The two front legs of a spraying drone lean inward at 10.8 degrees toward the top and want to spread when it lands. Design the member that ties them together and also carries the radar. From the centre line, each leg's axis is 218 mm out at this height, and the leg is 20 mm thick. Clamps on the legs grip a 16 mm round from 178 mm outward, each with a horizontal M4 bolt through it at 190 mm. In the middle, the radar's bracket clamps round the same 16 mm. A hard landing at 2 g puts about 250 N on each foot, 100 mm outboard of the leg's top joint; that joint is 300 mm above this member. The radar with its bracket weighs up to 1 kg. It is exposed to spray and washing. 20,000 a year.

Taking the top joint as free to turn, the landing pulls on this tie with 250 × 100/300 = 83 N. The radar at 2 g adds 20 N in the middle. Both are light, so a plain tube in the clamps' 16 mm size will do.

With a 1.5 mm wall the section modulus is 227 mm³. The radar bends it with 20 × 356/4 = 1.8 N·m, or 8 MPa, and the pull adds about 1 MPa. In 6061-T6 that leaves a large reserve for knocks.

The length is 408 mm. Each end then lies 26 mm deep in its clamp, and still clears the leaning leg by about 2 mm at the tube's upper edge. The bolt holes are 4.2 mm, 380 mm apart, which leaves about 12 mm of metal beyond each. No hole is needed in the middle, since the radar's bracket grips by clamping. A saw, a drill jig and black paint finish it.

The model, in FreeCAD:

```python
"""Front cross tube."""

import math
import FreeCAD as App
import Part
from FreeCAD import Vector

TRACK = 522
SKID_Z = 14
SPLAY = 10.8
CROSS_D, CROSS_WALL, CROSS_Z, CROSS_GAP = 16, 1.5, {-1: 239, 1: 221}, 14
CROSS_SCREWS = [(-28, 0), (18, 3.5)]


def slope(degrees):
    return math.tan(math.radians(degrees))


def leg_x(z):
    return TRACK / 2 - (z - SKID_Z) * slope(SPLAY)


def cross_length(end):
    return round(2 * (leg_x(CROSS_Z[end]) - CROSS_GAP))


def cross_pitch(end):
    return 2 * (leg_x(CROSS_Z[end]) + CROSS_SCREWS[0][0])


d = CROSS_D
wall = CROSS_WALL
length = cross_length(-1)
pitch = cross_pitch(-1)
middle = False

start = Vector(-length / 2, 0, 0)
tube = Part.makeCylinder(d / 2, length, start, Vector(1, 0, 0))
tube = tube.cut(Part.makeCylinder(d / 2 - wall, length, start, Vector(1, 0, 0)))

holes = [-pitch / 2, pitch / 2]
if middle:
    holes.append(0)
for x in holes:
    tube = tube.cut(Part.makeCylinder(2.1, 2 * d, Vector(x, -d, 0), Vector(0, 1, 0)))

result = tube
Part.show(result)
```
